- Job: keep the edge of a rising sheet shutter from being pushed inward by someone outside. One guide stands on each side of the opening, on the back of a 40 mm profile post.
- Datum: the post's axis for x, toward the opening; its back face for y; floor for height.
- The shutter's edge runs at x = 8, between y = 1 and y = 4.04.
- The sheet's top edge stands at 915 mm when open and 1,305 mm when shut. It must never leave the guide.
- The post's slot lies at x = 0 and takes M5 nuts. The post starts at 940 mm, on a cross rail 40 mm high whose back is flush with its own.
- A deck lies at 847 mm.
- Push: 100 N on each guide, possibly on 30 mm of its length.
- No grease and no metal dust; wafers pass close by.
- 24 a year, for both sides.

Acetal slides dry on the sheet and sheds no metal. The section is a 9 mm thick foot with a lip, 9 mm long and 4.5 mm thick, that reaches behind the shutter. Between lip and post there is 4.5 mm, so the sheet has about 0.5 mm behind it and 1 mm in front. The lip overlaps the edge by 8 mm.

With 100 N at the lip's very tip on 30 mm of length, its root sees 900 / (30 × 4.5² / 6) = 9 MPa, far below what acetal bears.

The guide is 470 mm long, from 870 to 1,340 mm. Open, the shutter still has 45 mm in it, so the sheet needs no lead-in.

Three 5.5 mm holes, 135 mm apart, lie symmetrically about the middle. Turned end for end, the same piece therefore fits the other post. The lowest hole, at 970 mm, meets the slot 30 mm above the post's foot. The section is constant but not a stock profile, and 24 guides take only 11 m a year, too little for an extrusion die. So strips 26 mm wide are sawn from acetal plate and planed to 9 mm, the 9 × 4.5 mm step is milled along one edge, and the holes are drilled in a jig.

CAD program (FreeCAD, mm):

```python
"""Shutter guide."""

import FreeCAD as App
import Part
from FreeCAD import Vector

Y, Z = Vector(0, 1, 0), Vector(0, 0, 1)
CLEAR = {2.5: 2.9, 3: 3.4, 4: 4.5, 5: 5.5, 6: 6.6, 8: 9}
GUIDE_LONG = 470
GUIDE_SCREWS = (-135, 0, 135)
GUIDE_THICK = 9
GUIDE_SECTION = [(-10, 0), (7, 0), (7, 4.5), (16, 4.5), (16, GUIDE_THICK), (-10, GUIDE_THICK)]


def make_shutter_guide():
    """On a mullion's back; its lip holds the shutter's edge against a push from outside. z = 0 is its middle, 1,105 mm above the floor."""
    corners = [Vector(x, y, -GUIDE_LONG / 2) for x, y in GUIDE_SECTION]
    outline = Part.makePolygon(corners + corners[:1])
    part = Part.Face(outline).extrude(Z * GUIDE_LONG)
    holes = [Part.makeCylinder(CLEAR[5] / 2, GUIDE_THICK, Vector(0, 0, z), Y) for z in GUIDE_SCREWS]
    return part.cut(holes)


result = make_shutter_guide()
Part.show(result)
```
